One flat wall closes each side of a fire robot's hull and lines up its running gear. Points are (x forward, z up) in mm from the hull's datum.

- Close a folded shell whose outside runs through (-755, 680), (-755, 160), (635, 160), (750, 370), (750, 556), (719, 599), (606, 621), (581, 680). Outside bend radii are 7, but 4 at (606, 621); at (750, 556) two sheets meet in a sharp seam. The shell is open along the top, where the wall's straight edge at 680 meets the deck's gasket.
- Pass 24.9 mm pins at (-340, 203), (-40, 203), (260, 203), (330, 203), (-294.8, 406.4), (-116.9, 397.6), (183.9, 388.7), (292.2, 406.1), (490, 300), (585, 300), (600, 342) and (230, 447). Frame tubes behind locate and carry them. A shoulder on each pin, 30 to 44 mm across, meets the wall's outside.
- Seat a 180 mm drive flange at (-557, 429), with a 141 mm gasket ring inside the wall and six M8 screws on a 162 mm circle, the first at 30°. They thread into an 8 mm pad, 216 mm across, welded to the wall's inside. The track pulls on the drive with up to 4.1 kN, 105 mm outside the wall.
- Keep out fire gas at 1000 °C and hosed water.
- 120 a year.

The wall has to seal and to carry a dozen pin positions, while the tubes behind take the pins' bending. That suits 3 mm stainless 304, laser cut flat: one program cuts outline and holes together, so their spacing doesn't depend on a jig.

The edge follows the shell's outside, bend radii included, so the seam can be welded from one end of the shell to the other and dressed flush. The top edge stays straight for the deck's gasket.

The pin holes are 25.4 mm. That leaves 0.25 mm around each pin, so the frame tube locates it and the wall doesn't fight it. The pin's shoulder covers that gap, and a weld round the shoulder seals it.

At the drive, a 142 mm hole takes the 141 mm gasket, and the 180 mm flange still covers 19 mm of wall all round. The six screw holes are 10.5 mm for M8, as flange and wall heat up at different rates.

No tube reaches the drive's pad, so the wall itself takes 4.1 kN x 105 mm = 430 N m from the track. Reckoned as a plate clamped on a 282 mm circle, the clear width between the frame's posts, it bears about 110 MPa. Stainless 304 yields at about 210 MPa cold, but below 100 MPa at 800 °C, so in the fire the wall as drawn is too weak at the drive. Before it is made, the 8 mm pad must give way to a plate 12 mm thick, 216 mm high and 282 mm wide, welded to the posts on both sides. It reaches 165 mm to the rear of the drive's axis and 117 mm to the front. Each post then takes 430 N m / 282 mm = 1.5 kN. The plate bends most at the flange's rear edge, 75 mm from the post: 1.5 kN x 75 mm = 115 N m, or about 22 MPa, where 304 still has over 50 MPa at 800 °C.

CAD program (CadQuery, mm):

```python
"""Side plate."""

import math
import cadquery as cq

PLATE, GASKET = 3, 2
BEND_R = 4
LOOSE = 10.5  # for the drive flange's M8 screws, with room for growth in the fire
TRIM, TRIM_Z = 3, 200  # it stands nose up on its springs
REAR = -755
FRONT = 750
FLOOR = 160
DECK = 685
RIM = DECK - PLATE - GASKET
BELLY = [(FRONT, 370), (635, FLOOR), (REAR, FLOOR), (REAR, RIM)]
BOW = [(581, RIM), (606, 621), (719, 599), (FRONT, 556)]
PIN_SEAT = 25
KNUCKLE_R = 9
GROUSER = 16
SPROCKET = (-557, 429)
IDLER_Z = 300
ROLLER = (230, 447)
WHEEL_D = 165
WHEEL_Z = GROUSER + KNUCKLE_R + WHEEL_D / 2  # above the ground
PIVOT_Z = 203
ARMS = {"Rear": (147, (30, 55), -1), "Middle": (150, (52, 36), -1), "Front": (175, (19, 59), 1)}  # length, strut eye along and above it, trailing or leading
STATIONS = [("Rear", -340, 30), ("Middle", -40, -4), ("Middle", 260, -4), ("Front", 330, -28)]  # arm, its pivot's x, the strut's lean
STRUT_L = 196
SLIDE_STUD_X = (490, 585)
TENSION_X = 600
TENSION_UP = 42
SUPPORT_PCD = 162
SUPPORT_HOLE = 142


def toward(p, length, angle):
    return p[0] + length * math.cos(math.radians(angle)), p[1] + length * math.sin(math.radians(angle))


def carried(origin, angle, p):
    """The point p of a frame that lies at origin, turned by angle."""
    return toward(toward(origin, p[0], angle), p[1], angle + 90)


def station(kind, x, lean):
    """The pivot and the strut's top pin of one wheel station, with its wheel on the track and its strut fully out."""
    length, (along, above), way = ARMS[kind]
    pivot = (x, PIVOT_Z)
    drop = math.degrees(math.asin((carried((0, TRIM_Z), TRIM, (x, PIVOT_Z - TRIM_Z))[1] - WHEEL_Z) / length))
    angle = -way * drop - TRIM
    eye = carried(pivot, angle, (way * along, above))
    return pivot, toward(eye, STRUT_L, 90 - lean)


def at(*corners):
    """Picks the edges that stand on these corners of the side view."""
    return lambda e: any(math.dist((e.Center().x, e.Center().z), c) < 0.01 for c in corners)


GEAR_PINS = [pin for s in STATIONS for pin in station(*s)]
IDLER_PINS = [*((x, IDLER_Z) for x in SLIDE_STUD_X), (TENSION_X, IDLER_Z + TENSION_UP)]

support_screws = [toward(SPROCKET, SUPPORT_PCD / 2, 30 + 60 * k) for k in range(6)]

# A flat plate that stands in the side view, centred on y = 0
result = (
    cq.Workplane("XZ", origin=(0, -PLATE / 2, 0))
    .polyline(BELLY + BOW)
    .close()
    .extrude(-PLATE)
    .edges("|Y")
    .filter(at(*BELLY[:3], BOW[2]))
    .fillet(BEND_R + PLATE)
    .edges("|Y")
    .filter(at(BOW[1]))
    .fillet(BEND_R)
    .pushPoints([*GEAR_PINS, *IDLER_PINS, ROLLER])
    .hole(PIN_SEAT + 0.4)
    .pushPoints([SPROCKET])
    .hole(SUPPORT_HOLE)
    .pushPoints(support_screws)
    .hole(LOOSE)
)
```
